- Job: one side's pair of legs for a 92 kg spraying drone, joined along the ground.
- Datum: the leg plane, u rearward, v up from the ground. The plane leans 5.3° inward.
- Frame clamps, bore 28 mm, grip the top 56 mm of each leg. Front top at (−305.5, 453), running down and forward 10° from upright. Rear top at (287.5, 543), running down and rearward 20.4°.
- Crossbar clamps, bore 28 mm, sit 179 mm down the front leg and 328 mm down the rear.
- Foot pads, bore 28 mm and 28 mm long, sit level at u = −264 and 348, axis at v = 16.6.
- Midway between the pads, at least 60 mm clear of the ground.
- Load in a 3 g landing: 770 N up at the front foot, 584 N at the rear.
- Wet fields, fertiliser, daily washing.
- 60,000 a year.

All the clamps have a 28 mm bore, so one round tube can serve both legs and the ground run without a joint. I bend it from 6061-T4, 28 × 2 mm, over a mandrel, then age it to T6 and paint it. The bends stretch the tube's outside by about 14 / 62 = 23%; in T6, which breaks at some 10%, it would crack.

The legs leave the frame heading wide of the feet, so each needs a knee. The front knee lies up to 96 mm from its foot's line: 770 × 96 / 992 mm³ = 75 MPa.

Every bend has the same 62 mm radius, 2.2 times the diameter, so one bending die does them all. It leaves 43 mm of straight tube at the front foot for the 28 mm pad; a 70 mm radius would run the bend into the pad.

Between the feet the tube rises to 102 mm, 88 mm clear underneath, so lower bumps there don't touch it.

The frame clamps don't seal the tube's tops, so wash water and fertiliser run in and down to the low runs at both feet. With no drain, a low run would fill 85 mm deep before it spilled over the raised middle. So a 5 mm hole goes through the underside beside each pad, at u = −243 and 327, drilled before painting. Both holes lie in straight tube, 4.5 mm clear of the pads and on their inner sides, as the leg bends begin about 2 mm beyond the outer ones. A landing bends the tube there too, but even at the front knee's 75 MPa the edge of a hole would see three times that, 225 MPa, and T6 yields at about 240 MPa. The holes open 2.6 mm above the ground, where mud can plug them, so the daily wash has to rinse them clear.

The model, in CadQuery:

```python
"""Landing hoop."""

import cadquery as cq
import math

HOOP_D, HOOP_WALL, HOOP_BEND = 28, 2, 62
HOOP = [(-305.5, 453), (-360, 144), (-328, 16.6), (-213, 16.6), (-116, 102), (194, 102), (298, 16.6), (420, 16.6), (434, 150), (287.5, 543)]
DRAIN_D, DRAINS = 5, [(-243, 16.6), (327, 16.6)]  # on the tube's axis, beside the foot pads

points = [cq.Vector(*p) for p in HOOP]
path = cq.Workplane("XY").moveTo(*HOOP[0])
for before, corner, after in zip(points, points[1:], points[2:]):
    u, v = (corner - before).normalized(), (after - corner).normalized()
    setback = HOOP_BEND * math.tan(u.getAngle(v) / 2)  # from the corner to the ends of its bend
    start, end = corner - u * setback, corner + v * setback
    path = path.lineTo(start.x, start.y).tangentArcPoint((end.x, end.y), relative=False)
path = path.lineTo(*HOOP[-1])

hoop = (
    cq.Workplane(cq.Plane(origin=points[0], normal=points[1] - points[0]))
    .circle(HOOP_D / 2)
    .circle(HOOP_D / 2 - HOOP_WALL)
    .sweep(path)
)
for x, y in DRAINS:  # down through the underside only
    hoop = hoop.cut(cq.Workplane("XZ", origin=(x, y, 0)).circle(DRAIN_D / 2).extrude(HOOP_D / 2 + 1))

result = hoop
```
